- Drives plastic film wheels by friction: one stands between each two wheels on a common shaft, and one at each end of the row.
- It must turn with the shaft yet slide along it, so that one spring loads the whole row.
- Shaft: 8 mm, with a flat 3.3 mm from its axis along the full length.
- Wheels: hub faces 8.3 mm inside and 12.6 mm outside; the gap left between two hubs is 0.5 mm.
- Axial load 16 N, at most 24 N. Torque up to 63 N mm.
- Free room up to 30 mm diameter.
- The wheels slip against it for hours a day, dry, without grease.
- Yearly need: 14,400.

The washer has to be keyed, thin and smooth. A D-shaped hole does the keying with no extra part: 8.2 mm round, with a flat 3.4 mm from the centre. That leaves 0.1 mm of play to slide along the shaft. At 63 N mm the flat's corner, 2.26 mm off the middle, bears about 28 N, which 0.5 mm of stainless 304 stands.

The outside is 16 mm, so the 12.6 mm hubs always run on a full face and never over an edge that would cut them.

I laser-cut the washers from 0.5 mm sheet, which matches the gap and needs no die. The cut leaves a fine burr that would score the plastic and change the slip, so they are tumbled afterwards. Stainless needs no coating, which would wear off in the rubbing zone.

CAD program (CadQuery, mm):

```python
"""Friction washer."""

import cadquery as cq

SHAFT_D = 8
WASHER_T = 0.5
SHAFT_FLAT = 7.3

flat_x = SHAFT_FLAT - SHAFT_D / 2 + 0.1

washer = cq.Workplane("XY").circle(8).circle(SHAFT_D / 2 + 0.1).extrude(WASHER_T)

# bears on the shaft's flat
flat = (
    cq.Workplane("XY")
    .box(5 - flat_x, SHAFT_D, WASHER_T, centered=(False, True, False))
    .translate((flat_x, 0, 0))
)

result = washer.union(flat)
```
